- Connects a conductor on a potentiometer's resistor board to a hole in the host board below. Three identical ones sit side by side at 3.6 mm pitch.
- Datum: the potentiometer's shaft axis and the resistor board's front face, where the conductor surrounds the fixing hole.
- Resistor board: 0.8 mm thick, with a 1.8 mm hole 6.7 mm below the axis and its lower edge 8.5 mm below.
- Host board: surface 10 mm below the axis, 1.6 mm thick. Its 1 mm hole is centred 0.75 mm behind the datum face; soldered. The terminal helps to set this height.
- Keep out of the area less than 5.3 mm below the axis, where other conductors lie. The steel frame's walls are 2.0 mm from the outer terminals' centrelines.
- Current: about 2 mA. Indoors.
- Needed: 6,000,000 a year.

At six million a year a separate rivet is worth saving, so the terminal carries its own eyelet, drawn from the pad. That needs a ductile strip: 0.3 mm C260 brass, tinned for soldering. It is blanked, drawn in two stages, stepped and trimmed.

The barrel is 1.65 mm across, to enter the 1.8 mm hole freely. Flaring swells it tight in the hole and turns out a 2.3 mm rim behind the board, which clamps the pad on the conductor. The pad is 2.8 mm wide and leaves 0.8 mm to its neighbour.

Past the board's edge the strip steps back 0.9 mm, which brings the pin in line with its hole. A 2.4 mm wide shoulder, sloped up 0.2 mm to its sides, stops at the hole's rim. The pin is 0.7 x 0.3 mm, 0.76 mm across its diagonal, so it enters a 1 mm hole. It is 3.8 mm long, leaves 2.2 mm under the board for solder, and has a pointed tip.

The model, in OpenSCAD:

```openscad
/* Terminal. */

$fn = 96;

AXIS_HEIGHT = 10.0;
PIN_WIDTH = 0.7;
PIN_LENGTH = 3.8;
EDGE_R = 0.2;
BOARD_FRONT = 8.5;
BOARD_T = 0.8;
TERMINAL_T = 0.3;
TERMINAL_R = 0.4;
PAD_WIDTH = 2.8;
PAD_BACK = 5.3;
SHOULDER_WIDTH = 2.4;
SHOULDER_SLOPE = 0.2;
STEP_Y = 8.8;
STEP_RUN = 0.5;
STEP = 0.9;
EYELET_Y = 6.7;
RING_D = 2.1;
RING_DEPTH = 0.08;
EYELET_HOLE = 1.8;
FLARE_D = 2.3;
FLARE_T = 0.2;

barrel = EYELET_HOLE / 2;
bore = barrel - TERMINAL_T;
eps = 0.01;

// Points of an arc that starts at an angle and turns through sweep
function arc(centre, r, start, sweep) =
    let (steps = ceil($fn * abs(sweep) / 360))
    [for (i = [0 : steps]) centre + r * [cos(start + sweep * i / steps), sin(start + sweep * i / steps)]];

// Arc that rounds the corner p between its neighbours a and b
function corner(a, p, b, r) =
    let (
        u = (a - p) / norm(a - p),
        v = (b - p) / norm(b - p),
        half = acos(u * v) / 2,
        centre = p + (u + v) / norm(u + v) * r / sin(half),
        from = p + u * r / tan(half) - centre
    )
    arc(centre, r, atan2(from[1], from[0]), sign(cross(v, u)) * (180 - 2 * half));

// Outline with a radius for each corner; 0 leaves it sharp
function rounded(points, radii) =
    let (n = len(points))
    [for (i = [0 : n - 1])
        each radii[i] == 0
            ? [points[i]]
            : corner(points[(i + n - 1) % n], points[i], points[(i + 1) % n], radii[i])];

// Bent strip, with its upper face at the pad on z = thickness
module strip(thickness) {
    miter = thickness / 2 * tan(atan2(STEP, STEP_RUN) / 2);
    end = -AXIS_HEIGHT - PIN_LENGTH - eps;
    upper = [[-STEP_Y - miter, thickness], [-STEP_Y - STEP_RUN - miter, thickness - STEP]];
    lower = [[-STEP_Y + miter, 0], [-STEP_Y - STEP_RUN + miter, -STEP]];
    inside = TERMINAL_R;
    outside = TERMINAL_R + thickness;
    rotate([90, 0, 90])
        linear_extrude(2 * PAD_WIDTH, center = true)
            polygon(rounded(
                [[0, thickness], upper[0], upper[1], [end, thickness - STEP],
                 [end, -STEP], lower[1], lower[0], [0, 0]],
                [0, outside, inside, 0, 0, outside, inside, 0]
            ));
}

// Pad, the shoulder that stands on the host board, and the pointed pin
function terminal_outline(seat = -AXIS_HEIGHT) =
    let (
        tip = seat - PIN_LENGTH,
        half = [
            [PAD_WIDTH / 2, -PAD_BACK],
            [PAD_WIDTH / 2, -BOARD_FRONT + 2 * EDGE_R],
            [SHOULDER_WIDTH / 2, -BOARD_FRONT],
            [SHOULDER_WIDTH / 2, seat + SHOULDER_SLOPE],
            [PIN_WIDTH / 2, seat],
            [PIN_WIDTH / 2, tip + PIN_WIDTH / 2],
            [PIN_WIDTH / 4, tip]
        ]
    )
    concat([for (p = half) [-p[0], p[1]]], [for (i = [len(half) - 1 : -1 : 0]) half[i]]);

module blank() {
    outline = terminal_outline();
    linear_extrude(4 * STEP, center = true)
        polygon(rounded(outline, [for (p = outline) EDGE_R]));
}

// Round disc on the eyelet's axis
module eyelet_disc(radius, bottom, height) {
    translate([0, -EYELET_Y, bottom])
        cylinder(r = radius, h = height);
}

// Bore of the eyelet, with a rounded mouth at both ends
module eyelet_bore() {
    bottom = -BOARD_T - FLARE_T;
    top = TERMINAL_T - RING_DEPTH;
    mouth = bore + TERMINAL_T;
    translate([0, -EYELET_Y, 0])
        rotate_extrude()
            polygon(concat(
                [[0, bottom - eps], [mouth, bottom - eps]],
                arc([mouth, bottom + TERMINAL_T], TERMINAL_T, 270, -90),
                arc([mouth, top - TERMINAL_T], TERMINAL_T, 180, -90),
                [[mouth, top + eps], [0, top + eps]]
            ));
}

module terminal() {
    // eyelet; it is flared behind the board, and the anvil leaves a ring round its mouth
    difference() {
        union() {
            intersection() {
                strip(TERMINAL_T);
                blank();
            }
            eyelet_disc(barrel, -BOARD_T - FLARE_T / 2, BOARD_T + FLARE_T / 2 + TERMINAL_T / 2);
            eyelet_disc(FLARE_D / 2, -BOARD_T - FLARE_T, FLARE_T);
        }
        eyelet_disc(RING_D / 2, TERMINAL_T - RING_DEPTH, RING_DEPTH + eps);
        eyelet_bore();
    }
}

terminal();
```
